Holder for six fibre splices inside a splice cassette.

- Each splice has a crimp protector 30 x 3.2 x 1.2 mm, stood on its narrow edge. It is pressed in and lifted out with the fingers, and must not slip when the fibre is handled, about 1 N.
- Seat, measured from its centre and floor: end stops 30.2 apart; side hooks 15.6 apart at 13 mm each side of the middle. The hooks' barbs reach 0.45 inward, 5.2 above the floor, and need a square edge to hold.
- A lid closes the space 6.5 above the floor.
- Dry, -20 to +60 °C.
- 8,000 a year, two in each box.

Protectors vary little, but a plain slot either drops them or jams. So the ribs themselves are the springs.

Seven ribs, 1.0 thick and 5 high with a dip to 3 in the middle, stand at 2.4 pitch and leave slots 1.4 wide at the bottom. They are joined only by a low bar at each end and span 22 mm freely between. Every rib is bowed 0.4. A straight 1.2 protector needs 1.6 in such a slot, so it flattens a rib by 0.2. As a beam fixed at both ends, in ABS of 2.2 GPa, the rib with its dip answers with about 2.6 N; this is to be tested.

The protector rests on the bars, 1.2 up, and ends at 4.4. Between ribs 5 high along their whole length it lies 0.6 below their tops: fingers can press it in but find nothing to hold when it must come out again. So all seven ribs are only 3 high over their middle 12 mm, with the same lead-ins, and 1.4 of each protector stands bare there for the fingernails. This softens a rib from about 3.3 to 2.6 N, so the grip is to be tested in this shape. Slot edges have 0.2 lead-ins, while the outer edges stay square for the hooks.

It is injection-moulded in a straight pull with 0.5° draft. The gate sits next to one bar, so that no flow fronts meet in the ribs.

The part in FreeCAD (millimetres):

```python
"""Splice comb. Six slots 1.4 wide for crimp protectors 30 x 3.2 x 1.2. The ribs span freely between two bars and are bowed;
a protector flattens one by 0.2, which grips it with about 2.6 N and leaves the next slot as it was."""

import math

import FreeCAD as App
import Part
from FreeCAD import Vector

DRAFT = 0.5
SLOTS = 6
SLOT_PITCH = 2.4
COMB_RIB = 1
COMB_L = 30
COMB_H = 5
COMB_BAR, COMB_BASE, BOW, BOW_FLAT, COMB_LEAD = 4, 1.2, 0.4, 4, 0.2
DIP_L, DIP_H = 12, 3  # the ribs are low in the middle, where fingernails lift the protectors out
COMB_W = SLOTS * SLOT_PITCH + COMB_RIB
SLOPE = math.tan(math.radians(DRAFT))

half = [(BOW_FLAT / 2, -BOW), (COMB_L / 2 - COMB_BAR, 0), (COMB_L / 2, 0)]
line = [(-x, y) for x, y in reversed(half)] + half


def prism(points, direction):
    """Extrude the polygon through the points"""
    return Part.Face(Part.makePolygon(points + points[:1])).extrude(direction)


def room(length, slope):
    """Room across the whole comb, which widens upward by the slope at both ends"""
    height = 2 * COMB_H
    bottom, top = length / 2, length / 2 + height * slope
    corners = [(-bottom, 0), (bottom, 0), (top, height), (-top, height)]
    return prism([Vector(x, -COMB_W, z) for x, z in corners], Vector(0, 2 * COMB_W, 0))


parts = [
    Part.makeBox(COMB_BAR, COMB_W, COMB_BASE, Vector(x, -COMB_W / 2, 0))
    for x in (-COMB_L / 2, COMB_L / 2 - COMB_BAR)
]
# The room of the dip, which widens upward for the draft
middle = room(DIP_L, SLOPE)
ends = room(COMB_L, -SLOPE).cut(middle)
for i in range(SLOTS + 1):
    rib_y = (i - SLOTS / 2) * SLOT_PITCH
    # Each rib is made of the ends of a high one and the middle of a low one
    for height, space in ((COMB_H, ends), (DIP_H, middle)):
        top = COMB_RIB / 2 - height * SLOPE
        flanks = []
        for side in (-1, 1):
            flank = [(COMB_RIB / 2, 0)]
            # Lead-ins at the slots; the outer edges stay square for the hooks
            if abs(rib_y + side * COMB_RIB / 2) < (COMB_W - COMB_RIB) / 2:
                flank += [(top + COMB_LEAD * SLOPE, height - COMB_LEAD), (top - COMB_LEAD, height)]
            else:
                flank.append((top, height))
            flanks.append([(side * y, z) for y, z in flank])
        section = flanks[0] + flanks[1][::-1]

        pieces = [
            prism([Vector(x0, rib_y + y0 + y, z) for y, z in section], Vector(x1 - x0, y1 - y0, 0))
            for (x0, y0), (x1, y1) in zip(line, line[1:])
        ]
        rib = pieces[0].multiFuse(pieces[1:])
        parts.append(rib.common(space))

result = parts[0].multiFuse(parts[1:]).removeSplitter()
Part.show(result)
```
